- Holds a pump's outlet stub in its recess while hoses are pushed on and pulled off.
- Datum: the stub's axis, on the flat face of the pump body.
- Stub: a 29.8 collar, flush with the face, and a 21 root that stands out through this part.
- Body: three M4 threads on a 38 circle, at 60°, 180° and 300°, for cap screws with 7 mm heads.
- Room: the flat is 57 wide and 54 high, with the axis midway across and 25 above its lower edge.
- The O-ring under the collar pushes outward; room air, no vacuum.
- Quantity: 1,000 a year.

Since the collar lies flush with the body, a flat plate can hold it: no step and no bend. I laser-cut it from 2 mm 304, which needs no coating in room air, and tumble the edges.

- The 22 hole clears the 21 root by 0.5 all round and overlaps the collar by 3.9.
- The outline is a triangle with its corners cut off. The three sides with screws lie 23 from the axis, so a 7 mm head on the 38 circle stays inside the edge by 0.5.
- The sides between them come in to 19.5. The corners then stay within 25 of the axis, which the lower edge of the flat requires.
- Those three sides carry six round notches each, and there is a 2.5 hole beside one screw.

CAD program (CadQuery, mm):

```python
"""Port plate."""

import cadquery as cq

CLEAR = {2.5: 2.9, 3: 3.4, 4: 4.5, 5: 5.5, 8: 9}
EDGE = 0.5
STUB_ROOT_D = 21
PLATE_T, PLATE_LOBE, PLATE_FLANK, TEETH, TOOTH_PITCH, TOOTH_R = 2, 23, 19.5, 6, 3.5, 1
PORT_BOLTS, PLATE_EYE, PLATE_EYE_D = (38 / 2, 180, 360, 3), (-19, -8), 2.5

# a triangle's corners lie twice as far out as its flats
flanks = (
    cq.Workplane("XY")
    .polygon(3, 4 * PLATE_FLANK)
    .extrude(PLATE_T)
    .rotate((0, 0, 0), (0, 0, 1), 180)
)
plate = (
    cq.Workplane("XY")
    .polygon(3, 4 * PLATE_LOBE)
    .extrude(PLATE_T)
    .intersect(flanks)
    .edges("|Z")
    .fillet(PLATE_T)
)

teeth = (
    cq.Workplane("XY")
    .center(PLATE_FLANK, 0)
    .rarray(1, TOOTH_PITCH, 1, TEETH)
    .circle(TOOTH_R)
    .extrude(PLATE_T)
)
for angle in (0, 120, 240):
    plate = plate.cut(teeth.rotate((0, 0, 0), (0, 0, 1), angle))

plate = (
    plate.faces(">Z")
    .workplane(origin=(0, 0, 0))
    .hole(STUB_ROOT_D + 2 * EDGE)
    .polarArray(*PORT_BOLTS)
    .hole(CLEAR[4])
    .pushPoints([PLATE_EYE])
    .hole(PLATE_EYE_D)
)

result = plate
```
